Between the hip and the knee of a walking assist, this bar holds a sliding piece that sets the leg's length. Distances run from its upper end. A hip bracket grips the first 24 mm in a socket 28.3 mm wide, with an M4 screw at 15 mm. The slide is 6 mm thick and 25.3 mm wide over its liners, and an M4 screw at 239 mm locks it in seven positions over 90 mm. A 3.5 mm peg stands 1.1 mm proud of the slide's outer face and travels from 142 to 232 mm; the bar must stop it just past the far end, so that the slide can't drop out. At the shortest setting the knee's upper face comes to 257 mm. A forced leg bends the bar sideways with 7.5 N m at the bracket. It is worn outdoors; 200 a year.

A long piece with one section, light and hollow for a slide, is an extrusion. 6063-T6 takes the thin walls, and the bar is sawn to 256.5 mm.

The section is 28 × 10 mm with 1.2 mm walls. Its channel, 25.6 × 6.3 mm, gives the slide 0.3 mm of play in width and in height, and an 18 mm gap between the lips leaves the back open. A rib, 12 mm wide at its crown, thickens the face to 2.2 mm where the screws pass. Through a hole the section modulus is about 120 mm³: 7.5 N m gives 62 MPa, against a yield of about 170.

The 4.5 mm holes are drilled in a jig: one for each screw, and six more in a row at 20 mm pitch. A groove 4 mm wide and 1.3 mm deep, milled inside under the rib, guides the peg and stops it 1 mm past the longest setting.

The model, in CadQuery:

```python
"""Thigh bar. Its upper end is at y = 0, and it runs down from there.

BAR_FROM, BAR_TO, BAR_FIRST_HOLE, LENGTH_SCREW_AT and SLIDE_STOP_AT count from the hip axis, 58 mm above that end.
"""

import cadquery as cq

THIGH_LENGTH = 370
CLEARANCE = {3: 3.4, 4: 4.5, 5: 5.5}
DOG_D = 3.5
BAR_W, BAR_T, BAR_WALL, BAR_LIP, BAR_RIB_W, BAR_RIB_H, BAR_SLOT, BAR_R, BAR_Z = 28, 10, 1.2, 1.5, 12, 1, 18, 1.5, 1.5
BAR_FACE = BAR_Z + BAR_T
CHANNEL_W, CHANNEL_FLOOR, CHANNEL_ROOF = BAR_W - 2 * BAR_WALL, BAR_Z + BAR_LIP, BAR_FACE - BAR_RIB_H - BAR_WALL
HOLE_PITCH, HOLE_COUNT = 20, 7
BAR_FROM, BAR_FIRST_HOLE, LENGTH_SCREW_AT = 58, 73, 297
LENGTH_STEP = 15
STEPS_IN = 1
STEPS_OUT = 5
DOG_DEPTH, DOG_GROOVE_W, SLIDE_STOP_AT, SLIDE_OVERRUN = 1.3, 4, 215, 1  # a groove in the section's roof for the slide's dog-point screw
SLIDE_IN = STEPS_IN * LENGTH_STEP + SLIDE_OVERRUN / 2  # here the bar's end meets the knee block
KNEE_TOP = 40
BAR_TO = THIGH_LENGTH - KNEE_TOP - SLIDE_IN  # from the bar's end, the slide runs bare to the knee


def bar_section():
    side, rib, flank, inner = BAR_W / 2, BAR_RIB_W / 2, BAR_FACE - BAR_RIB_H, CHANNEL_W / 2
    half = [(rib, BAR_FACE), (rib + BAR_RIB_H, flank), (side, flank), (side, BAR_Z), (BAR_SLOT / 2, BAR_Z), (BAR_SLOT / 2, CHANNEL_FLOOR), (inner, CHANNEL_FLOOR), (inner, CHANNEL_ROOF)]
    return cq.Workplane("XZ").polyline(half + [(-x, z) for x, z in reversed(half)]).close()


def drilled_bar(length, holes):
    return (
        bar_section()
        .extrude(length)
        .edges("|Y and (<X or >X)")
        .fillet(BAR_R)
        .copyWorkplane(cq.Workplane("XY", origin=(0, 0, BAR_FACE)))
        .pushPoints([(0, -at) for at in holes])
        .hole(CLEARANCE[4])
    )


BAR_HOLES = [BAR_FIRST_HOLE - BAR_FROM + HOLE_PITCH * k for k in range(HOLE_COUNT)] + [LENGTH_SCREW_AT - BAR_FROM]
DOG_FLOOR = CHANNEL_ROOF + DOG_DEPTH


def stop_groove():
    """The slide's stop screw runs in it, from just before the shortest setting to just past the longest."""
    travel = (STEPS_IN + STEPS_OUT) * LENGTH_STEP + 2 * SLIDE_OVERRUN
    return (
        cq.Workplane("XY")
        .center(0, BAR_FROM - SLIDE_STOP_AT - (STEPS_OUT - STEPS_IN) * LENGTH_STEP / 2)
        .slot2D(travel + DOG_D, DOG_GROOVE_W, 90)
        .extrude(DOG_FLOOR)
    )


result = drilled_bar(BAR_TO - BAR_FROM, BAR_HOLES).cut(stop_groove())
```
